This lid closes the 110 mm mouth of a cast iron kettle, rests loose on a rim 121 mm across, and must stay on by itself to 70 degrees of tilt. Taking the rim as datum, it lifts out between two rivet heads 60.6 mm from the axis; a handle grip 110 mm long crosses overhead with its underside at 79 mm, needs 30 mm of finger room, and must be missed by the steam from 1.8 kW of boiling, which may build up no more than 24 mm of water pressure. On top stands a knob with a foot 21 mm across, 24 mm high with its bolt head; the M5 bolt reaches 14 mm below that foot and takes a 1.2 mm washer and a 4.7 mm nut, 8 across flats. A green sand foundry with flat mould joints makes 20,000 a year.

Weight alone must hold the lid, so grey iron suits it. It is cast dome up and parted at the seat, with 2 degrees of draft on brim and skirt.

The brim is 116 mm across and passes the rivet heads with 2.6 mm each side. The skirt, 108 mm across and 8 deep, has 1 mm of play all round. Its corner with the seat stays sharp, because a fillet would ride on the rim.

Three 6 mm vents pass the steam at about 15 mm of water. They are drilled square to the dome, 40 mm out, so they lean 26 degrees outward and the jets' centre lines pass 18 mm outside the grip's ends.

The dome is cut flat at 19 mm for the knob's foot, which leaves 36 mm under the grip. A boss below gives the nut a flat face and makes the iron 5 mm thick there, so the bolt ends 3 mm past the nut.

CAD program (FreeCAD, mm):

```python
"""Lid."""

import math

import FreeCAD as App
import Part
from FreeCAD import Vector

BLEND = 3
WALL, MOUTH_R = 4.1, 55
DRAFT = 2
LID_R, LID_H, BRIM_T, BRIM_EDGE = 58, 19, 4, 1.5
DOME_R, DOME_H, DOME_Z = 57, 28.5, -9  # half axes and centre of the elliptic dome
SKIRT_R, SKIRT_H, SKIRT_T, SKIRT_EDGE = MOUTH_R - 1, 8, 4, 1
BOSS_R, BOSS_Z = 8, 14
VENT_D, VENT_Y, VENT_TURNS = 6, 40, (-20, 0, 20)  # steam vents on the far side of the dome, aimed past the grip
VENT_Z = DOME_Z + DOME_H * math.sqrt(1 - (VENT_Y / DOME_R) ** 2)
VENT_NORMAL = Vector(0, VENT_Y / DOME_R**2, (VENT_Z - DOME_Z) / DOME_H**2)  # square to the dome
BOLT_HOLE = 5.5

AXIS = Vector(0, 0, 1)


def dome_blend(a, b, side, point, normal):
    """Arc between a dome of half axes a, b and a line: dome angle, then its points on dome, middle and line.

    side is 1 for an arc outside the dome, -1 for one inside; normal points from the line to the arc's centre.
    """
    normal = Vector(normal).normalize()

    def place(t):
        on_dome = Vector(a * math.cos(t), 0, DOME_Z + b * math.sin(t))
        outward = Vector(math.cos(t) / a, 0, math.sin(t) / b).normalize() * side
        return on_dome, outward, on_dome + outward * BLEND

    def gap(t):
        return (place(t)[2] - point).dot(normal) - BLEND

    low, high = 0, math.pi / 2
    for _ in range(60):
        t = (low + high) / 2
        if (gap(t) > 0) == (gap(high) > 0):
            high = t
        else:
            low = t
    on_dome, outward, centre = place(t)
    middle = centre - (outward + normal).normalize() * BLEND
    return t, on_dome, middle, centre - normal * BLEND


def dome_ellipse(a, b):
    return Part.Ellipse(Vector(a, 0, DOME_Z), Vector(0, 0, DOME_Z + b), Vector(0, 0, DOME_Z))


def revolved(edges):
    return Part.Face(Part.Wire(edges)).revolve(Vector(0, 0, 0), AXIS, 360)


def rim_at(solid, point):
    """The round edge that starts and ends at a point of the profile."""
    return [e for e in solid.Edges if all(v.Point.distanceToPoint(point) < 1e-4 for v in e.Vertexes)]


def lid_outside():
    """Dome, brim and skirt; the brim lies on the rim all round."""
    slope = math.tan(math.radians(DRAFT))
    start, on_dome, middle, on_brim = dome_blend(DOME_R, DOME_H, 1, Vector(0, 0, BRIM_T), Vector(0, 0, 1))
    top = math.asin((LID_H - DOME_Z) / DOME_H)
    dome = dome_ellipse(DOME_R, DOME_H)
    skirt_end = Vector(SKIRT_R - SKIRT_H * slope, 0, -SKIRT_H)
    brim_top = Vector(LID_R - BRIM_T * slope, 0, BRIM_T)
    brim = Part.makePolygon([
        Vector(0, 0, -SKIRT_H),
        skirt_end,
        Vector(SKIRT_R, 0, 0),
        Vector(LID_R, 0, 0),
        brim_top,
        on_brim,
    ])
    blend = Part.Arc(on_brim, middle, on_dome).toShape()
    closing = Part.makePolygon([dome.value(top), Vector(0, 0, LID_H), Vector(0, 0, -SKIRT_H)])
    solid = revolved(brim.Edges + [blend, dome.toShape(start, top)] + closing.Edges)
    solid = solid.makeFillet(BRIM_EDGE, rim_at(solid, brim_top))  # upper edge of the brim
    return solid.makeFillet(SKIRT_EDGE, rim_at(solid, skirt_end))


def lid_hollow():
    """The room under the dome, round the nut's boss."""
    a, b = DOME_R - WALL, DOME_H - WALL
    under_brim = a * math.sqrt(1 - (DOME_Z / b) ** 2)
    start = math.asin(-DOME_Z / b)
    end, on_dome, middle, on_boss = dome_blend(a, b, -1, Vector(BOSS_R, 0, BOSS_Z), Vector(1, 0, -1))
    skirt = Part.makePolygon([
        Vector(0, 0, -SKIRT_H),
        Vector(SKIRT_R - SKIRT_T, 0, -SKIRT_H),
        Vector(under_brim, 0, 0),
    ])
    dome = dome_ellipse(a, b).toShape(start, end)
    blend = Part.Arc(on_dome, middle, on_boss).toShape()
    boss = Part.makePolygon([
        on_boss,
        Vector(BOSS_R, 0, BOSS_Z),
        Vector(0, 0, BOSS_Z),
        Vector(0, 0, -SKIRT_H),
    ])
    return revolved(skirt.Edges + [dome, blend] + boss.Edges)


def lid_casting():
    return lid_outside().cut(lid_hollow())


lid = lid_casting().cut(Part.makeCylinder(BOLT_HOLE / 2, 2 * LID_H))

vent = Part.makeCylinder(VENT_D / 2, 2 * WALL, Vector(0, VENT_Y, VENT_Z), VENT_NORMAL * -1)
for turn in VENT_TURNS:
    lid = lid.cut(vent.rotated(Vector(0, 0, 0), AXIS, turn))

result = lid
Part.show(result)
```
